We need one pad that works two switches, power and home, through the robot's glossy polycarbonate top panel. Take the panel's underside at the pad's centre as datum, z up.

The panel is 2 mm thick, with a round-ended opening of 47.4 x 19.4 mm. Below it the pad has a round-ended space of 52.6 x 24.6 mm, down to a deck at z -2. The deck has a 41 x 12 mm opening in its middle. Two tactile switches stand under it at x +14 and -14, with their buttons' tops at z -4; each needs 1.6 N and moves 0.25 mm.

Pressing one end must work that switch alone. The pad goes in from above before the panel and must not fall out afterwards. Expect hard thumbs. Quantity: 50,000 a year.

One pad over two switches has to rock. I mould it in polycarbonate, like the panel round it, but in a lighter shade that shows up.

The face is 47 x 19 mm, 0.2 mm clear all round, and stands up to 0.6 mm proud so a finger finds it. A 1 mm flange, 2 mm wide, sits under the panel and traps the pad. The inside is hollowed to leave a 1.8 mm face.

With the flange up against the panel, two 3 mm plungers end 0.25 mm above the buttons. No spring holds it there: at rest the pad's 2.5 g lie on the buttons without working them, and the face stands 0.35 mm proud. Press one end until its plunger is 0.5 mm down, and the pad tips about the far end of its flange, 25.5 mm from the middle. The other plunger is then only 0.5 x 11.5 / 39.5 = 0.15 mm down and doesn't touch its button.

Four feet take a hard press to the deck. They stand on the long sides at x +14 and -14, beside the plungers, so each end has its own pair and a press in the centre lands on all four. Two feet at the middle of the sides would miss the usual press, at one end: when that switch bottoms, the middle has sunk only 0.5 x 25.5 / 39.5 = 0.32 mm. Feet 0.5 mm above the deck would still hang 0.18 mm clear, and the switch would bear the whole thumb.

Beside the plungers, feet 0.5 mm high would have nothing to spare: with a switch 0.1 mm low, they would land before it works. So the mould is first cut for feet 0.3 mm high, as in the model below. They land with the plunger 0.7 mm down, 0.2 mm after the switch bottoms, and until then the switch still bears the press. The mould is then deepened until they land just after the click, tried with the lowest switches. For a switch 0.1 mm low, that makes them just under 0.4 mm high. A switch of the right height then still bottoms 0.1 mm before they land, and bears the thumb until its board gives that much, so hard presses are tried on the highest switches too.

CAD program (CadQuery, mm):

```python
"""Key pad. A rocker: its flange bears on the panel's underside at z = 0, and four feet beside its plungers stop it on the deck."""

import math
import cadquery as cq

WALL = 2
DRAFT = 1
PANEL_T = 2
KEY_L = 47
KEY_W = 19
KEY_PITCH = 28
KEY_GAP, KEY_STROKE = 0.25, 0.25  # over the switches, and theirs
KEY_TRAVEL = KEY_GAP + KEY_STROKE
FOOT_LATE = 0.2  # the feet land so much after the switches bottom, until the mould is deepened


def lean(height, draft=DRAFT):
    return height * math.tan(math.radians(draft))


def post(d, z0, z1, draft=DRAFT):
    """A round boss of diameter d at z0, which leans in toward z1."""
    height = abs(z1 - z0)
    return cq.Solid.makeCone(
        d / 2, d / 2 - lean(height, draft), height, cq.Vector(0, 0, z0), cq.Vector(0, 0, z1 - z0)
    )


keys = cq.Workplane("XY").slot2D(KEY_L, KEY_W).extrude(PANEL_T + 0.6)
keys = keys.faces(">Z").edges().fillet(0.4)
keys = keys.union(cq.Workplane("XY").slot2D(KEY_L + 4, KEY_W + 4).extrude(-1))

foot_z = KEY_TRAVEL + FOOT_LATE - WALL
feet = (
    cq.Workplane("XY", origin=(0, 0, foot_z))
    .rarray(KEY_PITCH, 1, 2, 1)
    .rect(2, KEY_W + 3)
    .extrude(-1 - foot_z)
)
keys = keys.union(feet)  # feet, parted by the hollow

hollow_z = KEY_TRAVEL - WALL
hollow = (
    cq.Workplane("XY", origin=(0, 0, hollow_z))
    .slot2D(KEY_L - 3.2, KEY_W - 3.2)
    .extrude(0.8 - hollow_z)
)
keys = keys.cut(hollow)

plunger = cq.Workplane(obj=post(3, 1, KEY_GAP - 4))
for x in (-KEY_PITCH / 2, KEY_PITCH / 2):
    keys = keys.union(plunger.translate((x, 0, 0)))  # plungers

result = keys
```
